A driverless vehicle's power electronics need a splash-proof box, open at the top; 200 a year. Datum: the middle of its underside.

- It stands on a tray with M5 studs at (±158, ±69); a battery slides by 5 below, so nothing may project
- It is lowered through a 352 × 496 opening; the lid's underside is at z 145, and a 10 mm bulb seal on the rim needs 2 of squeeze
- Cable plates, 8 thick, go on both ends at z 98: cut-out 188 × 36, M4 at x ±102
- Battery leads enter by a 30 mm grommet at (−137, 0)
- M4 points: (±62, ±182), each ±54 in x; (−98, 62) ±46 in x; (−105, −62) ±34 in x; (−75, −118) ±36 in x; (−20, 0) ±46 in y; (92, −55) ±72 in y
- Circuit board, M3: x 25, 80, 135; y 42, 132
- Contents about 3 kg; vibration

The seal needs an unbroken rim and the battery a smooth underside. A pan folded from one 2 mm 5052 sheet gives both: floor and walls are one piece, and only the four corners are welded. Aluminium also carries the drivers' heat away.

The box is 340 × 470 mm. That leaves 6 mm each side in the opening and 13 at each end, where the 8 mm cable plates must pass with it. Walls 137 mm high stop 8 mm below the lid, so the 10 mm bulb is squeezed by 2.

Nothing may stand out below, so the units sit on studs whose heads press flush into the floor, in eighteen 4 mm holes. The board gets six pressed standoffs in 4.2 mm holes. Nuts then go on from above, so a unit can be changed with the box in place. Clinch nuts in 5.4 mm holes hold the cable plates.

All openings are laser-cut before folding. The box is anodised after welding.

The part in CadQuery (millimetres):

```python
"""Electronics box, drawn at its height in the vehicle: the datum, the middle of its underside, lies at (0, 0, 250).

Its corners are drawn open, as they leave the brake; welding shuts them.
"""

import math

import cadquery as cq

PANEL = 2
SHEET = 3
CLEAR = {3: 3.4, 4: 4.5, 5: 5.5, 6: 6.6, 8: 9, 10: 11, 12: 12.2, 22: 22.3}  # clearance holes
CLINCH_HOLE, STANDOFF_D = {4: 5.4, 5: 6.4}, {3: 4.2, 4: 7.1}
DECK_Z = 392
DECK_TOP = DECK_Z + SHEET
CORNER_GAP = 0.3
GROMMET_HOLE = 30
BATTERY_L = 460
BATTERY_X = 345
TRAY_TOP = 250
SOCKET_X = BATTERY_X - BATTERY_L - 22
BOX_W = 340
BOX_L = 470
BOX_T = PANEL
BOX_TOP = DECK_TOP - 8
BOX_STUDS = [(x, y) for x in (-158, 158) for y in (-69, 69)]
BOX_INLET, ENTRY_Z, ENTRY_CUT, ENTRY_SCREW_X = (SOCKET_X, 0), 348, (188, 36), 102
DRIVERS, DRIVER_SCREW_X = [(62, -182), (-62, -182), (62, 182), (-62, 182)], 54
DIN_AT = (92, -55)
DIN_SCREW_Y = (-72, 72)
FUSE_BOX, CONTACTOR, BUS_BLOCK, RELEASE_MODULE = (-98, 62), (-105, -62), (-20, 0), (-75, -118)
FUSE_SCREW_X, CONTACTOR_SCREW_X, BUS_SCREW_Y, RELEASE_SCREW_X = 46, 34, 46, 36
BOARD_AT = (80, 87)
BOARD_HOLES = [(x, y) for x in (-55, 0, 55) for y in (-45, 45)]
X, Y, Z = cq.Vector(1, 0, 0), cq.Vector(0, 1, 0), cq.Vector(0, 0, 1)


def ears(at, reach):
    """The two screws of a unit whose ears lie along x."""
    return [(at[0] - reach, at[1]), (at[0] + reach, at[1])]


def flange(middle, length, out, fold, t, leg, r=None):
    """A right-angled bend and its leg. middle: on the outer face, where the bend starts; leg: the height over all."""
    r = r or t
    s = math.sqrt(0.5)
    return (
        cq.Workplane(cq.Plane(origin=middle, xDir=out, normal=out.cross(fold)))
        .moveTo(0, 0)
        .threePointArc(((r + t) * s, (r + t) * (1 - s)), (r + t, r + t))
        .lineTo(r + t, leg)
        .lineTo(r, leg)
        .lineTo(r, r + t)
        .threePointArc((r * s, r + t - r * s), (0, t))
        .close()
        .extrude(length / 2, both=True)
    )


def closed_corners(wall, length, height, t, middle):
    """Widens a pan's wall, clear of its bend, until it nearly meets its neighbours; wall: its outer face."""
    return (
        cq.Workplane(wall)
        .center(0, middle)
        .rect(length - 2 * (t + CORNER_GAP), height - 4 * t)
        .extrude(-t)
    )


BOX_UNIT_STUDS = ([p for at in DRIVERS for p in ears(at, DRIVER_SCREW_X)] + ears(FUSE_BOX, FUSE_SCREW_X) + ears(CONTACTOR, CONTACTOR_SCREW_X) + ears(RELEASE_MODULE, RELEASE_SCREW_X)
                  + [(BUS_BLOCK[0], BUS_BLOCK[1] + y) for y in (-BUS_SCREW_Y, BUS_SCREW_Y)])
DIN_STUDS = [(DIN_AT[0], DIN_AT[1] + y) for y in DIN_SCREW_Y]
BOARD_POSTS = [(BOARD_AT[0] + x, BOARD_AT[1] + y) for x, y in BOARD_HOLES]

high, datum = BOX_TOP - TRAY_TOP, cq.Vector(0, 0, TRAY_TOP)
floor = cq.Workplane("XY", origin=(0, 0, TRAY_TOP))

box = floor.rect(BOX_W - 4 * BOX_T, BOX_L - 4 * BOX_T).extrude(BOX_T)
for way, reach, length in ((X, BOX_W, BOX_L), (-X, BOX_W, BOX_L), (Y, BOX_L, BOX_W), (-Y, BOX_L, BOX_W)):
    wall = cq.Plane(origin=datum + way * (reach / 2), xDir=Z.cross(way), normal=way)
    box = box.union(flange(datum + way * (reach / 2 - 2 * BOX_T), length - 4 * BOX_T - 2, way, Z, BOX_T, high))
    box = box.union(closed_corners(wall, length, high, BOX_T, high / 2 + 2 * BOX_T))

entry = (
    cq.Workplane("XZ")
    .center(0, ENTRY_Z)
    .rect(*ENTRY_CUT)
    .extrude(BOX_L, both=True)
    .edges("|Y")
    .fillet(3)
)
entry_screws = (
    cq.Workplane("XZ")
    .pushPoints(ears((0, ENTRY_Z), ENTRY_SCREW_X))
    .circle(CLINCH_HOLE[4] / 2)
    .extrude(BOX_L, both=True)
)
box = box.cut(entry).cut(entry_screws)

for d, at in (
    (CLEAR[5], BOX_STUDS),
    (GROMMET_HOLE, [BOX_INLET]),
    (4, BOX_UNIT_STUDS + DIN_STUDS),
    (STANDOFF_D[3], BOARD_POSTS),
):
    drills = cq.Workplane("XY", origin=(0, 0, TRAY_TOP)).pushPoints(at).circle(d / 2).extrude(BOX_T)
    box = box.cut(drills)

result = box
```
